We need a mount for the signal tower on the side of an inspection booth. The datum is the outer face of the booth's top rail, at its lower edge. The rail is 40 mm high, with a horizontal slot for M6 nuts 20 mm up.

The tower stands upright with its axis 45 mm out from that face. It is 62 mm across at the lamps, has a 40 mm base, weighs 0.37 kg and is 237 mm tall. One M10 screw comes up into it from below, and a spanner or key must reach that screw. Students will knock it, so allow 50 N sideways at the top. Indoor use, 30 a year.

The knock governs, not the weight: 50 N × 237 mm = 11.9 N m at the tower's foot. I use a 60 mm wide angle in 5 mm S235. Across the 11 mm hole the section is 49 × 5 mm or 204 mm³, so the stress is 58 MPa. Across the leg's two 6.6 mm holes it is 46.8 × 5 mm or 195 mm³, but the lever is only 222 mm: 11.1 N m and 57 MPa.

The foot is 75 mm long and reaches 10 mm past the tower's base. Its underside is open for the M10 screw. The leg rises the full 40 mm of the rail, and two M6 screws 24 mm apart keep it from turning in the slot.

Square, the foot's two free corners would stick out 11 mm past the lamps, where a student who knocks the tower can hit them; at R10 it would still be 7 mm. Both are rounded to R28 in the laser outline, which brings them in level with the lamps. The curves begin 2 mm beyond the M10 hole's middle, so the section there stays whole.

It is laser cut, bent once and powder coated. The two leg holes are drilled after bending: their edges lie under 7 mm from the bend, where a hole cut earlier could be pulled out of round.

CAD program (CadQuery, mm):

```python
"""Tower bracket."""

import cadquery as cq

CLEAR = {6: 6.6, 10: 11}  # clearance holes

P = 40
BOOTH_X = 745
BOOTH_W = 370
TOWER_AT = (1160, 375)

WIDE, FOOT, LEG, THICK = 60, 75, 40, 5
BEND = 2 * THICK  # outer radius

TOWER_SCREWS = [(-12, P / 2), (12, P / 2)]  # as (y, z)

FOOT_R = 28  # keeps the foot's free corners from sticking out past the lamps


def make_tower_bracket():
    """Sheet with one bend along y. The foot lies on z = 0 toward -x, the leg's outer face on x = 0."""
    bracket = (
        cq.Workplane("XZ")
        .moveTo(-FOOT, 0)
        .lineTo(-BEND, 0)
        .tangentArcPoint((0, BEND), relative=False)
        .lineTo(0, LEG)
        .lineTo(-THICK, LEG)
        .lineTo(-THICK, BEND)
        .tangentArcPoint((-BEND, THICK), relative=False)
        .lineTo(-FOOT, THICK)
        .close()
        .extrude(WIDE / 2, both=True)
    )
    bracket = bracket.edges("|Z and <X").fillet(FOOT_R)
    return (
        bracket
        .copyWorkplane(cq.Workplane("XY", origin=(0, 0, THICK)))
        .pushPoints([(BOOTH_X + BOOTH_W - TOWER_AT[0], 0)])
        .hole(CLEAR[10], THICK)
        .copyWorkplane(cq.Workplane("YZ"))
        .pushPoints(TOWER_SCREWS)
        .hole(CLEAR[6], THICK)
    )


result = make_tower_bracket()
```
